- Front half of a clamp that joins two round post ends end to end, under a satellite receiver on a boat.
- Datum: post axis, and the clamp's lower face (z up), in mm.
- Posts: both 28 across; they meet at z 17.
- Rear half: its flat face lies 0.5 behind the axis. It has M6 threads at x ±32, z 18, 9.5 deep.
- Receiver: its underside is at z 37 and must stay free.
- The receiver is screwed on by hand, with about 3 N m, and must not turn the post. A road shock puts 40 N on it at z 74.
- It is loosened now and then to set the receiver's heading.
- Sun and rain. 120 a year.

Two M6 screws at about 3 kN each press the halves together with 6 kN. With friction of 0.15 they resist 0.15 x 2 x 6,000 x 0.014 = 25 N m over the whole bore, and nearly half of that on the lower post. Hand torque will not move it.

I mill the cap from 6061 bar and anodise it black. It is 36 mm high, so it holds both posts and stays 1 mm below the receiver. The half bore is 27.96 mm, a touch under the posts, and the flat stops 0.5 mm short of the axis. The halves therefore never meet, and the screws' force stays on the posts.

In front of the bore 16 mm of metal remain. Across the top runs a notch 24 mm wide and 5 deep; at that section the bending stress is at most 3,000 x 32 / 1,323 = 73 MPa, far below yield. The screw holes are 6.6 mm and the front corners R4.

The model, in build123d:

```python
"""Clamp cap."""

from build123d import *

DOWN = (Align.CENTER, Align.CENTER, Align.MAX)
SIDES = (1, -1)  # port, starboard
CLEAR = {3: 3.4, 4: 4.5, 5: 5.5, 6: 6.6}  # clearance holes
POST_D = 28
CLAMP_W = 88
CLAMP_H = 36
CLAMP_FRONT = 30
CLAMP_SLIT = 1
CLAMP_R = 4
CLAMP_SCREW_X, CLAMP_NOTCH_W, CLAMP_NOTCH_H, CLAMP_PINCH = 32, 24, 5, 0.04


def clamp_cap_outline():
    with BuildSketch() as outline:
        with Locations((0, -CLAMP_SLIT / 2)):
            Rectangle(CLAMP_W, CLAMP_FRONT - CLAMP_SLIT / 2, align=(Align.CENTER, Align.MAX))
        fillet(outline.vertices().group_by(Axis.Y)[0], CLAMP_R)
        Circle((POST_D - CLAMP_PINCH) / 2, mode=Mode.SUBTRACT)
    return outline.sketch


CLAMP_SCREWS = [Plane((s * CLAMP_SCREW_X, -CLAMP_FRONT, CLAMP_H / 2), z_dir=(0, -1, 0)) for s in SIDES]

with BuildPart() as cap:
    extrude(clamp_cap_outline(), CLAMP_H, (0, 0, 1))
    with Locations((0, 0, CLAMP_H)):
        Box(CLAMP_NOTCH_W, 3 * CLAMP_FRONT, CLAMP_NOTCH_H, align=DOWN, mode=Mode.SUBTRACT)
    with Locations(*CLAMP_SCREWS):
        Hole(CLEAR[6] / 2)

result = cap.part
```
